Sun heats the metal roof over the front cameras of a robotic mower, and this cover, 40,000 a year, has to shade it while air still passes underneath. Two 3.5 mm thread-forming screws come up through the flat roof, 76 mm apart, and stand 8 mm out of it, each with an O-ring in a 6.3 mm seat that must be pressed shut; from the line between them, cooling ribs 5.8 mm high run from 31 mm ahead to 14 mm behind within 31 mm of the middle, and a rear camera begins 18 mm behind, 29 mm wide there and 34 mm at its rear. More cooling fins, 7 mm high, begin 48 mm behind. The housing is 105 mm wide here, its roof climbs 10 mm between 22 and 44 mm behind the screws, and nothing may reach past the front window's face, 36 mm ahead.

Shade with an air gap means a thin roof on two feet. I mould it in ASA, which keeps its colour and toughness in sun, with a 1.8 mm wall, enough for a cover that carries only itself.

Two bosses, 7.5 mm across, stand on the housing's roof. They cover the 6.3 mm O-ring seats and press the rings shut, and their blind holes are 10.9 mm deep for the 8 mm of screw. No screw shows from above, but the bosses' walls, about 2.5 mm thick under a 1.8 mm top, can leave faint sink marks there; a fine grain in the mould makes them hard to see.

The top slopes upward to the rear with the housing and clears the ribs, so air moves along between them. The sides reach down past the roof's edge with about 2.5 mm of room. The front edge stops 33.5 mm ahead of the screws, 2.5 mm short of the window's face, so it can't enter the view; it therefore doesn't shelter the glass either. A notch open to the rear, 34 mm wide at its start, leaves the rear camera free. The rear edge stops 45 mm behind the screws, 3 mm short of the fins.

The part in build123d (millimetres):

```python
"""Hood. The front points to -x; the screws stand at x = -384, y = -38 and 38, and the housing's flat roof lies at z = 287."""

import math
from build123d import *

THIN = 2.5  # the housing's roof, from the posts under it at z = 284.5 to its upper face
COVER_CORNER_R = THIN / 2
ROOT_R = 0.8
BOTH = (-1, 1)  # left, right
PILOT = {2.2: 1.75, 2.9: 2.3, 3.5: 2.8, 4.2: 3.3, 4.8: 3.9}
BOSS = {2.2: 5, 2.9: 6.5, 3.5: 7.5, 4.2: 9, 4.8: 8.8}


def tan(degrees):
    return math.tan(math.radians(degrees))


def sides(half):
    """A closed outline, symmetric about y = 0, from its half."""
    return [*half, *((p[0], -p[1], *p[2:]) for p in half[::-1] if p[1])]


def pairs(spots):
    """Each place on the left and on the right."""
    return [(x, s * y) for x, y in spots for s in BOTH]


def rect(x0, x1, y0, y1):
    return [(x0, y0), (x1, y0), (x1, y1), (x0, y1)]


def corners(points, r, inset):
    """The corners of an outline (x, y[, radius]) moved inward by inset: start, middle and end of each rounding, its centre and its angle."""
    if sum(a[0] * b[1] - b[0] * a[1] for a, b in zip(points, [*points[1:], points[0]])) < 0:
        points = points[::-1]
    out = []
    for k, p in enumerate(points):
        a, b, c = (Vector(q[0], q[1]) for q in (points[k - 1], p, points[(k + 1) % len(points)]))
        u, v = (b - a).normalized(), (c - b).normalized()
        n, m, turn = Vector(-u.Y, u.X), Vector(-v.Y, v.X), math.atan2(u.cross(v).Z, u.dot(v))
        radius, way, mitre = p[2] if len(p) > 2 else r, math.copysign(1, turn), (n + m) / (1 + n.dot(m))
        if radius:
            left = way * max(radius - way * inset, 0.4)
            centre = b + mitre * (inset + left)
            out.append((centre - n * left, centre - mitre.normalized() * left, centre - m * left, centre, math.degrees(turn)))
        else:
            out.append((b + mitre * inset,) * 3 + (None, 0))
    return out


def outline(points, r=0, inset=0, z=0):
    """A closed wire through the points, with rounded corners."""
    ring, up, edges = corners(points, r, inset), Vector(0, 0, z), []
    for here, there in zip(ring, [*ring[1:], ring[0]]):
        if here[4]:
            edges.append(Edge.make_three_point_arc(*(p + up for p in here[:3])))
        edges.append(Edge.make_line(here[2] + up, there[0] + up))
    return Wire(edges)


def prism(points, z0, z1, draft=0, r=0, inset=0):
    """An outline at z0, extruded to z1; it narrows by draft on the way."""
    if not draft:
        return Solid.extrude(Face(outline(points, r, inset, z0)), (0, 0, z1 - z0))
    far = inset + abs(z1 - z0) * tan(draft)
    low, high = ([[p + Vector(0, 0, z) for p in c[:3]] + list(c[3:]) for c in corners(points, r, d)] for d, z in ((inset, z0), (far, z1)))
    faces = [Face(outline(points, r, inset, z0)), Face(outline(points, r, far, z1))]
    for k, (a, b) in enumerate(zip(low, high)):
        if a[4] and (a[3] - b[3]).length < 1e-6:
            faces.append(Face.revolve(Edge.make_line(a[0], b[0]), abs(a[4]), Axis(a[3], (0, 0, a[4]))))
        elif a[4]:
            faces.append(Face.make_surface_from_curves(Edge.make_three_point_arc(*a[:3]), Edge.make_three_point_arc(*b[:3])))
        faces.append(Face(Wire.make_polygon([low[k - 1][2], a[0], b[0], high[k - 1][2]])))
    return Solid(Shell(faces))


def profile(points, y0, y1, r=0, inset=0, draft=0):
    """An outline in x and z, extruded from y0 to y1."""
    return prism(points, -y0, -y1, draft, r, inset).transform_shape(Plane.XZ.reverse_transform)


def post(at, d, z0, z1, draft=0):
    """An upright round post or hole, d across at z0; it narrows by draft toward z1."""
    return rod((*at[:2], z0), (0, 0, z1 - z0), d, abs(z1 - z0), draft)


def rod(start, way, d, length, draft=0):
    plane = Plane(start, z_dir=way)
    return Solid.make_cone(d / 2, d / 2 - length * tan(draft), length, plane) if draft else Solid.make_cylinder(d / 2, length, plane)


def boss(at, screw, root, tip):
    """A screw boss that stands on z = root and ends at z = tip."""
    return post(at, BOSS[screw] + 2 * abs(tip - root) * tan(0.75), root, tip, 0.75)


def pilot(at, screw, tip, floor):
    """The cored hole for a thread-forming screw, from the boss's tip down to floor."""
    way = math.copysign(1, floor - tip)
    return post(at, PILOT[screw] + 0.1, tip - way, floor, 0.5)


def common(first, *others):
    for other in others:
        first = first & other
        first = first[0] if isinstance(first, list) and len(first) == 1 else first
    return Compound(list(first)) if isinstance(first, list) else first


def cut(*solids):
    """Takes the solids away from the piece that is being built."""
    add(list(solids), mode=Mode.SUBTRACT)


def sharp_edges(shape, inside=True):
    """The edges at which two faces meet in a sharp inside, or outside, corner."""
    faces_at, found = {}, []
    for face in shape.faces():
        for edge in face.edges():
            faces_at.setdefault(edge, []).append(face)
    for edge, faces in faces_at.items():
        if len(faces) == 2:
            a, b = (face.normal_at(edge @ 0.5) for face in faces)
            if a.get_angle(b) > 30 and (a.cross(b).dot(edge % 0.5) < 0) == inside:
                found.append(edge)
    return found


def blend(builder, r, where=lambda p: True, inside=True):
    """Rounds the sharp corners that the last feature has left, where their middle passes the test."""
    last = set(builder.edges(Select.LAST))
    fillet([edge for edge in sharp_edges(builder.part, inside) if edge in last and where(edge @ 0.5)], r)


PLATFORM_Z = 234
HOOD_POSTS = [(p, PLATFORM_Z, 284.5) for p in pairs([(-384, 38)])]


def under_line(line, inset):
    return profile([*line, (line[-1][0], 200), (line[0][0], 200)], -100, 100, inset=inset)


HOOD_TOP = [(-440, 292.5), (-320, 308)]
HOOD_SIDE = [(-417.5, 315), (-417.5, 292.8), (-411, 287), (-400, 278, 4), (-372, 279.5, 2), (-371, 289), (-339, 302), (-339, 315)]
HOOD_RIDGE = [(37, -1), (27, 1.8)]  # the raised middle: y, and height over the top
HOOD_NOTCH = sides([(-368, 17, 4), (-350, 22, 4), (-330, 38, 0)])


def hood_body(inset):
    solid = common(prism(rect(-440, -320, -57.5, 57.5), 270, 320, 5, inset=inset - 0.3), under_line(HOOD_TOP, inset))
    solid = solid.chamfer(3.5 - inset * 0.6, None, solid.faces().sort_by(Axis.Z)[-1].edges().filter_by(lambda e: abs(e.center().Y) > 40))
    ends = [Wire.make_polygon([(x, s * y, z + rise - inset) for s in BOTH for y, rise in HOOD_RIDGE[::-s]]) for x, z in HOOD_TOP]
    return solid.fuse(Solid.make_loft(ends, ruled=True)).clean()


with BuildPart() as hood:
    add(common(hood_body(0), profile(HOOD_SIDE, -70, 70)))
    cut(hood_body(1.8))
    blend(hood, COVER_CORNER_R)
    cut(prism(HOOD_NOTCH, 280, 320))
    add([boss(p, 3.5, 298.6, z + THIN) for p, _, z in HOOD_POSTS])
    blend(hood, ROOT_R)
    cut(*(pilot(p, 3.5, z + THIN, z + 13.4) for p, _, z in HOOD_POSTS))

result = hood.part
```
